The two halves of an outdoor charger's control box meet at a flat seam, which an electrician may open and close again. This part keeps the rain out there. Sizes are in mm from the box's centre, y up.

- Seam outline: half-width 49 at the top, 60 from y = 19 to -44, 53.5 at the bottom. The ends bow out by 3 to y = ±133.5; corner radius 7.
- Groove in the lid: 1.4 to 3.4 inside the outline, 3.4 deep.
- Tongue on the other half: 1.6 to 3 inside the outline, 1.5 high. The rims touch when the box is closed.
- Squeeze: 15 to 30% of the free height.
- It stays in the groove without glue while the lid is turned over.
- IP54 from -25 to +50 °C.
- 30,000 a year.

With the rims touching, the tongue leaves 3.4 - 1.5 = 1.9 mm in the groove. A free height of 2.4 mm is then squeezed by 0.5 mm, or 21%, in the middle of the range asked for.

Rubber changes shape but hardly changes volume, so it needs room at the sides. The section is 1.3 × 2.4 = 3.1 mm², in a space of 2 × 1.9 = 3.8 mm². A strip as wide as the groove would have 4.8 mm², more than the 4.7 mm² left even with the gaps beside the tongue, and would hold the rims apart.

The narrow strip alone would be loose in the groove. Thirty-two round nibs, one about every 22 mm, are 2.3 mm across and grip the 2 mm groove. They take up only the half of the height next to the groove's floor.

I press it in silicone, which stays springy over the whole temperature range and so still seals after the box has been reopened. It is one endless loop that follows the seam, with no joint to leak.

The part in CadQuery (millimetres):

```python
"""Gasket."""

import math

import cadquery as cq

BOX_HALF = (49, 60, 53.5)
BOX_END, END_BOW, WAIST_Y, BOX_CORNER = 133.5, 3, (19, -44), 7
GROOVE = (1.4, 3.4)
GASKET = (1.75, 3.05)
GASKET_H = 2.4
GASKET_NIBS = 32


def corner(half, end, waist, waist_y, r):
    """Start, middle and end of the round between a bowed end and its right side, the end facing +y."""
    bow_r = (half**2 + END_BOW**2) / (2 * END_BOW)
    bow_y = end - bow_r
    dx, dy = waist - half, waist_y - (end - END_BOW)
    length = math.hypot(dx, dy)
    dx, dy = dx / length, dy / length
    # centre of the round, measured from the centre of the bow
    x, y = half + r * dy, end - END_BOW - r * dx - bow_y
    b = x * dx + y * dy
    t = -b - math.sqrt(b**2 - (x**2 + y**2 - (bow_r - r) ** 2))
    x, y = x + t * dx, y + t * dy
    a0, a1 = math.atan2(x, y), math.atan2(-dy, dx)
    return [(x + r * math.sin(a), bow_y + y + r * math.cos(a)) for a in (a0, (a0 + a1) / 2, a1)]


def outline(inset, halves=BOX_HALF):
    top, waist, bottom = (half - inset for half in halves)
    end = BOX_END - inset
    r = max(BOX_CORNER - inset, 2)
    t0, t1, t2 = corner(top, end, waist, WAIST_Y[0], r)
    b0, b1, b2 = [(x, -y) for x, y in corner(bottom, end, waist, -WAIST_Y[1], r)]
    return (
        cq.Workplane("XY")
        .moveTo(-t2[0], t2[1])
        .threePointArc((-t1[0], t1[1]), (-t0[0], t0[1]))
        .threePointArc((0, end), t0)
        .threePointArc(t1, t2)
        .lineTo(waist, WAIST_Y[0])
        .lineTo(waist, WAIST_Y[1])
        .lineTo(*b2)
        .threePointArc(b1, b0)
        .threePointArc((0, -end), (-b0[0], b0[1]))
        .threePointArc((-b1[0], b1[1]), (-b2[0], b2[1]))
        .lineTo(-waist, WAIST_Y[1])
        .lineTo(-waist, WAIST_Y[0])
        .close()
    )


def seam_band(outer, inner, height):
    return outline(outer).extrude(height).cut(outline(inner).extrude(height))


middle = outline(sum(GROOVE) / 2).val()
points = [middle.positionAt((k + 0.5) / GASKET_NIBS) for k in range(GASKET_NIBS)]
nibs = (
    cq.Workplane("XY", origin=(0, 0, GASKET_H / 2))
    .pushPoints([(p.x, p.y) for p in points])
    .circle((GROOVE[1] - GROOVE[0] + 0.3) / 2)
    .extrude(GASKET_H / 2)
)

result = seam_band(*GASKET, GASKET_H).union(nibs)
```
